Four feet let the depot lift the cargo rack off our mower; we need 1200 a year.

Each foot joins a leg, 25 mm square tube, to a flat steel pad, 12 mm thick, on the frame. Use the leg's axis as datum. The pad reaches 42.5 mm inboard and 21.5 mm outboard of it, and 30 mm to front and rear. It has two tapped M10 holes, 31.5 mm inboard of the axis and 18 mm to front and rear. The screws have button heads 17.5 mm across, are 16 mm long and come from straight above. On some feet an 8 mm cable runs between the heads and the leg.

A leg brings down 250 N, 750 N over bumps, and tips sideways with up to 25 N m. Legs are set by eye in a simple fixture, so allow a little error. Outdoors, salted roads.

The foot is a flat plate, since everything it meets is flat. I give it the pad's own outline, 64 x 60 mm with 3 mm corners, so it bears on the full pad and sheds water past the edge. The leg then has 9 mm of plate outboard and more elsewhere, enough for a weld all round.

Tipping decides the thickness. With 25 N m about the outboard edge, the screws, 53 mm away, hold 470 N. The plate bends at the leg's inner face, 19 mm from the screws: 470 x 19 / (60 x 6² / 6) = 25 MPa for 6 mm plate. Tipping inward is worse: the screws are only 11 mm from the inboard edge and hold 25 000 / 11 = 2270 N. The plate then carries the full 25 N m as far as the screws, where the holes leave 38 mm of its width: 25 000 / (38 x 6² / 6) = 110 MPa, still under half of the 235 MPa at which S235 yields. A 16 mm screw also keeps 10 mm of thread in the pad.

The holes are 11 mm for M10, so a leg that stands half a millimetre off still bolts down. The plate is S235, laser cut with its holes, and coated with the rack. It is symmetric from front to rear, so one plate serves all four corners.

The part in CadQuery (millimetres):

```python
"""Rack foot. The origin is the middle of its underside, x points outboard, and the leg's axis is at x = 10.5.

PAD_X and RACK_BOLT_X are measured from the mower's middle.
"""

import cadquery as cq

SIDES = (1, -1)  # one hole to the front, one to the rear
CLEAR = {3: 3.2, 4: 4.5, 6: 6.6, 8: 9, 10: 11, 12: 13}
PAD_X = 319
RACK_FOOT_SIZE = (64, 60, 6)
RACK_BOLT_X = 298
RACK_BOLT_Y = 18
PAD_HOLES = [(RACK_BOLT_X - PAD_X, s * RACK_BOLT_Y) for s in SIDES]
size = RACK_FOOT_SIZE
holes = PAD_HOLES
hole_d = CLEAR[10]
corner = 3

result = (
    cq.Workplane("XY")
    .box(*size, centered=(True, True, False))
    .edges("|Z")
    .fillet(corner)
    .faces(">Z")
    .workplane(origin=(0, 0, size[2]))
    .pushPoints(holes)
    .hole(hole_d)
)
```
